Inside a hanging goods carrier, a 290 mm wide case has to stay in the middle. On one side it meets fixed stops, 146 mm from the middle. We need the face that it meets on the other side.

- It hangs from a sheet-metal ledge. Take the ledge's underside as height zero.
- The ledge has two M3 clearance holes, 158 mm from the carrier's middle and 41 mm either side of the centreline. Screws come from above; there is no room to hold a nut below.
- The ledge is flat out to 165 mm, where its bend begins.
- Other parts begin 84 mm either side of the centreline, and nothing may hang lower than 52 mm.
- The case may lean on it with its full 35 N, at any height.
- 20 a year.

The case needs 290 mm, so this face stands at 146 mm, like the stops opposite, and leaves 1 mm on each side.

An angle of 1.5 mm aluminium does it, laser-cut and bent once. The upright face is 104 mm wide and hangs 48.5 mm down. The flange on top is 18 mm deep and ends at 164 mm, just before the ledge's bend, so it lies flat. Two clinch nuts in it take the screws from above.

If the case leans on the lower edge, the bend carries 35 x 48.5 = 1,700 N mm. Over the full width that is 1,700 / 39 = 44 MPa, and the edge gives way by about 1.1 mm: 0.65 mm in the upright, and 0.5 mm because the flange bends too, over the 12 mm from the face to the screws. Tumbling takes the sharp edges off, which spares the case.

The model, in build123d:

```python
"""Case pad. x counts from the carrier's middle, y from the centreline, z up; the ledge's underside is at z = -145.5."""

from build123d import *

SIDES = (-1, 1)
X, Y, Z = Vector(1, 0, 0), Vector(0, 1, 0), Vector(0, 0, 1)
SHEET, CLINCH = 1.5, 4.2  # the last is the hole for an M3 clinch nut or standoff
SETBACK = 2 * SHEET
CROSS_TOP = -144
CROSS_FOOT = -198
PAD_X = 146
PAD_SCREW_X = 158
PAD_SCREW_Y = 41


def facing(origin, way, across=None):
    """The plane at origin whose z points along way."""
    return Plane(origin=origin, z_dir=way, x_dir=across or (Y if abs(Vector(way).X) > 0.9 else X))


def block(xs, ys, zs, mode=Mode.ADD):
    with Locations([(sum(xs) / 2, sum(ys) / 2, sum(zs) / 2)]):
        Box(*(abs(b - a) for a, b in (xs, ys, zs)), mode=mode)


def rods(starts, way, diameter, length, mode=Mode.ADD):
    with Locations([facing(p, way).location for p in starts]):
        Cylinder(diameter / 2, length, align=(Align.CENTER, Align.CENTER, Align.MIN), mode=mode)


def holes(starts, way, diameter, depth):
    rods(starts, way, diameter, depth, Mode.SUBTRACT)


def fold(a, b, base, way, length=0, thick=SHEET):
    """A right-angle bend, its radius one thickness, along the outside corner a to b, from the flat that lies toward base, with a flange of that length along way."""
    a, b, setback = Vector(a), Vector(b), 2 * thick
    plane = Plane(origin=a, x_dir=base, z_dir=base.cross(way))
    with BuildSketch(plane) as section:
        with Locations((setback, setback)):
            Circle(setback)
            Circle(thick, mode=Mode.SUBTRACT)
        Rectangle(setback, setback, align=Align.MIN, mode=Mode.INTERSECT)
        if length:
            with Locations((0, setback)):
                Rectangle(thick, length - setback, align=Align.MIN)
    extrude(section.sketch, amount=(b - a).length, dir=(b - a).normalized())


top = CROSS_TOP - SHEET
with BuildPart() as pad:
    block((PAD_X, PAD_X + SHEET), (-52, 52), (CROSS_FOOT + 4, top - SETBACK))
    fold((PAD_X, -52, top), (PAD_X, 52, top), -Z, X, 18)
    holes([(PAD_SCREW_X, s * PAD_SCREW_Y, top) for s in SIDES], -Z, CLINCH, SHEET)

result = pad.part
```
